The upper load surface of a hospital transport cart, about 0.9 m above the floor.

Datum: the middle of the frame's top, x lengthwise.
- Frame: 945.6 x 595.6 mm outside, of 30 mm aluminium profile, with a 1.2 mm plastic cap on each end of its long rails.
- Cross members, 30 mm wide and flush on top, at x = -445, -2 and 457.8. Each has a slot along its middle that takes M4 slot nuts anywhere between the long rails.
- Load: 300 N, normally spread over the surface.
- Boxes are slid on by hand and the surface is wiped daily; no sharp edges.
- Mass counts, as it sits high.
- One per cart, 60 a year.

The frame already carries the load, so the surface only spans from one cross member to the next, 430 mm clear at most. Flat 2 mm aluminium 5052 does that. With 300 N spread over the shelf I estimate a sag of about 2 mm; 1.2 mm sheet would sag over four times as much. The panel weighs 948 x 595.6 x 2 mm x 2.68 g/cm³ = 3.0 kg, a third of the same in steel.

It is laser-cut, which leaves a square rim sharp where hands slide boxes and wipe, so the rim is chamfered by 0.3 mm on both faces, and then the panel is anodised for wiping. The length of 948 mm covers the frame's end caps exactly; the width is the frame's own.

Nine 4.5 mm holes, three over each cross member at y = -250, 0 and 250, hold it against lifting and drumming. The sheet is too thin to sink the screws, so low button heads remain on the surface.

The part in build123d (millimetres):

```python
"""Shelf panel."""

from build123d import *

THIN = 1.2
SHEET = 2
EDGE_BREAK = 0.3  # chamfer on both faces of the rim, for the hands
CLEAR = {3: 3.4, 4: 4.5, 5: 5.5, 6: 6.6, 8: 9, 10: 10.5}  # ISO 273 clearance holes
PROFILE = 30
DECK_L = 950
DECK_W = 600
DECK_PLAY = 1  # the frame is as large as that of the cart's lower deck: 950 x 600, less a 1.2 mm cover and this play at each side
LONG_L, LONG_Y = DECK_L - 2 * (THIN + DECK_PLAY), DECK_W / 2 - THIN - DECK_PLAY - PROFILE / 2
STATIONS = (-445, -2, LONG_L / 2 - PROFILE / 2)  # cross members, from the frame's middle
SHELF_SCREW_Y = (-250, 0, 250)


def at_z(z):
    return Plane.XY.offset(z)


def outline(points, radius=0):
    """A closed polygon; a point's third number rounds that corner."""
    with BuildSketch() as sketch:
        Polygon(*[p[:2] for p in points], align=None)
        for point in points:
            if r := point[2] if len(point) > 2 else radius:
                fillet(sketch.vertices().sort_by_distance((*point[:2], 0))[0], r)
    return sketch.sketch


def rect(u0, u1, v0, v1, radius=0):
    return outline([(u0, v0), (u1, v0), (u1, v1), (u0, v1)], radius)


def centred(length, width, radius=0):
    return rect(-length / 2, length / 2, -width / 2, width / 2, radius)


def drill(plane, points, d, depth):
    """Holes that reach this far to either side of the plane."""
    with Locations(*[plane.location * Pos(*p) for p in points]):
        Hole(d / 2, depth)


with BuildPart() as panel:
    extrude(centred(LONG_L + 2 * THIN, 2 * LONG_Y + PROFILE, 2), SHEET)
    chamfer(panel.edges().filter_by(Axis.Z, reverse=True), EDGE_BREAK)  # before the holes, so that it takes the rim alone
    drill(at_z(0), [(x, y) for x in STATIONS for y in SHELF_SCREW_Y], CLEAR[4], SHEET)

result = panel.part
```
